This plate stands on the outside of each side frame, at the tilt axis, and ties drive, end stops and pillar to the frame. One design serves both sides; 60 a year.

Datum is the tilt axis; sizes are (along, up) in mm.
- Frame: a round register of 124.88 diameter, 4.5 proud, at the datum. M12 threads at (±100, −155) and (±150, −270).
- Drive's reaction pin, with a 25 mm spigot, at (0, −280), on one side of the machine. It pushes along the plate with up to 2,600 N m / 0.28 m = 9.3 kN.
- End stops, on the other side: M10 screws at (±125, −32) and (±157, −62). Each stop takes up to 19 kN.
- Pillar wall: M6 screws at (±125, 60) and (±70, −275).
- Earth screw M5 at (−110, −280).

The plate fills a gap of 10 mm between frame and pillar wall.

Everything here is a flat pattern of holes under load, so I use 10 mm S355 plate, laser-cut. It fills the gap, welds well to the reaction pin and gives the stops' M10 screws a thread one diameter long.

The bore is milled to 125 mm. With 0.12 mm of play on the frame's register it centres the plate on the tilt axis. The M12 holes are 13.5 mm, so they don't fight that centring.

The outline follows the holes. It is 380 mm wide from the bottom up to 128 mm below the axis, which leaves 40 mm from the lowest M12 centres to both edges. From there it tapers to 290 mm at the top, 80 mm above the axis. Corners are rounded to 20 mm.

Both sides get every hole. The few spare ones cost less trouble than two versions of the plate.

The model, in FreeCAD:

```python
"""Torque plate."""

import FreeCAD as App
import Part
from FreeCAD import Vector

Z = Vector(0, 0, 1)


def pairs(*points):
    """Each point and its twin at the negative of its first coordinate."""
    return [(s * p[0], *p[1:]) for p in points for s in (1, -1)]


def turn(angle):
    return App.Placement(Vector(0, 0, 0), App.Rotation(Z, angle))


def move(x, y, z):
    return App.Placement(Vector(x, y, z), App.Rotation())


AXIS_Z = 780
TILT_RANGE = 90
CLEAR = {3: 3.4, 4: 4.5, 5: 5.5, 6: 6.6, 8: 9, 10: 11, 12: 13.5}
LEAD_IN = 0.5
EDGE_BREAK, OPEN_CUT = 0.3, 100  # edges that a hand meets; in sheet, outlines and cut-outs longer than this, as screws and fittings cover the rest
BOSS_D, BOSS_PLAY = 25, 0.3
TORQUE_BOLTS = pairs((100, 625), (150, 510))
HOUSING_PILOT = 125
TORQUE_T, TORQUE_W, TORQUE_Z, TORQUE_KNEE, TORQUE_TOP = 10, 380, (470, 860), 652, 290
WALL_SCREWS = pairs((125, 840), (70, 505))
FRAME_BOND = (110, 500)
REACTION = (0, -280)
LEVER_W = 40
STOP_ANGLE, STOP_R = TILT_RANGE / 2 + 2, 135  # the lever meets a buffer, and nearly one degree later the block itself
BUFFER_PROUD = 2
STOPS = [turn(s * STOP_ANGLE) * move(s * (LEVER_W / 2 + BUFFER_PROUD), -STOP_R, 0) * turn(90 - 90 * s) for s in (1, -1)]
STOP_BOLTS = [(40, v) for v in (22, -22)]


def holes(part, places, d, depth):
    """The part with holes drilled down from z = 0 at the given (x, y)."""
    return part.cut([Part.makeCylinder(d / 2, depth, Vector(x, y, 0), -Z) for x, y in places])


def rounds(part, d, z):
    """The circular edges about z of the given diameter and height."""
    return [e for e in part.Edges if isinstance(e.Curve, Part.Circle)
            and abs(2 * e.Curve.Radius - d) < 0.01
            and (e.Curve.Center - Vector(0, 0, z)).Length < 0.01]


def cut_edges(part, t):
    """Where the two sides of a sheet of that thickness meet its outline and its cut-outs."""
    sides = [f for f in part.Faces if 2 * f.Area > t * sum(e.Length for e in f.Edges)]
    return [e for f in sides for wire in f.Wires if wire.Length > OPEN_CUT for e in wire.Edges]


def make_torque_plate():
    low, high = (z - AXIS_Z for z in TORQUE_Z)
    knee = TORQUE_KNEE - AXIS_Z
    right = [(TORQUE_W / 2, low), (TORQUE_W / 2, knee), (TORQUE_TOP / 2, high)]
    corners = [Vector(y, z, 0) for y, z in right] + [Vector(-y, z, 0) for y, z in reversed(right)]
    outline = Part.Face(Part.makePolygon(corners + corners[:1]))
    plate = outline.extrude(Vector(0, 0, -TORQUE_T))
    upright = [e for e in plate.Edges if abs(e.CenterOfMass.z + TORQUE_T / 2) < 0.01]
    plate = plate.makeFillet(20, upright)
    plate = holes(plate, [(0, 0)], HOUSING_PILOT, TORQUE_T)

    pilot = rounds(plate, HOUSING_PILOT, -TORQUE_T)
    plate = plate.makeChamfer(EDGE_BREAK, [e for e in cut_edges(plate, TORQUE_T) if not any(e.isSame(p) for p in pilot)])
    plate = plate.makeChamfer(LEAD_IN, rounds(plate, HOUSING_PILOT, -TORQUE_T))

    plate = holes(plate, [(y, z - AXIS_Z) for y, z in TORQUE_BOLTS], CLEAR[12], TORQUE_T)
    plate = holes(plate, [(y, z - AXIS_Z) for y, z in WALL_SCREWS], 6, TORQUE_T)
    plate = holes(plate, [(-FRAME_BOND[0], FRAME_BOND[1] - AXIS_Z)], 5, TORQUE_T)
    plate = holes(plate, [REACTION], BOSS_D + BOSS_PLAY, TORQUE_T)
    stop_bolts = [stop.multVec(Vector(x, y, 0)) for stop in STOPS for x, y in STOP_BOLTS]
    plate = holes(plate, [(p.x, p.y) for p in stop_bolts], 10, TORQUE_T)
    return plate


result = make_torque_plate()
Part.show(result)
```
